A forklift is steered by wire, so this shaft only turns a magnet inside a sensor. It must still hold the steering wheel firmly.

Heights run up from the lower end of the 210 mm column tube:

- Plain bushes in both tube ends, bore 20.15 mm, with flanges out to −3 and 213 mm.
- Shim of 0.5 mm and wave spring washer round the shaft, from 213 to 214.4 mm. They take up the end play.
- Steering wheel: steel hub with a 20 mm blind bore from 214.4 to 259 mm, and a 6 mm cross pin at 237.
- Magnet collar: bore 20.1 mm, from −13 to −3 mm, with a 4 mm cross pin at −8. It also keeps the shaft from being pulled out.
- Closed sensor cap: floor at −15 mm.

The two pins are parallel. The driver may pull sideways on the rim with 500 N, at 287 mm. Indoor air. 300 a year.

Hub and bushes both want 20 mm, so a plain bar of that size runs right through, with no shoulders to turn. The collar below and the hub above hold it endways.

The length is 270 mm, from −13 to 257. This fills the collar completely and leaves 2 mm at each end, to the cap's floor and to the bottom of the hub's bore. The shaft can therefore never touch the sensor.

The rim's pull bends the shaft most where it leaves the upper bush: 500 N x 74 mm = 37 Nm, on 785 mm³ that is 47 MPa. The hole for the wheel's pin leaves only 385 mm³, but there the pull gives at most 500 N x 50 mm = 25 Nm, or 65 MPa. Mild steel S235 is ample.

The bar is sawn and cross-drilled twice, 6 mm for the wheel and 4 mm for the collar. Both holes are drilled from the same side, so the magnet keeps its angle to the wheel. Zinc plating protects it and adds little to the diameter, so it still turns freely in the bushes.

CAD program (CadQuery, mm):

```python
"""Steering shaft. The lower end of the column tube is at z = -25."""

import cadquery as cq

COLUMN_Z = (-25, 185)
SHAFT_D = 20
SHAFT_TOP = 232
WHEEL_PIN_Z = 212
BUSH_RIM = 3
COLLAR_T = 10
SHAFT_FOOT = COLUMN_Z[0] - BUSH_RIM - COLLAR_T


def drill(z, d):
    return cq.Workplane("YZ").center(0, z).circle(d / 2).extrude(SHAFT_D, both=True)


shaft = (
    cq.Workplane("XY", origin=(0, 0, SHAFT_FOOT))
    .circle(SHAFT_D / 2)
    .extrude(SHAFT_TOP - SHAFT_FOOT)
    .cut(drill(WHEEL_PIN_Z, 6))
    .cut(drill(SHAFT_FOOT + COLLAR_T / 2, 4))
)

result = shaft
```
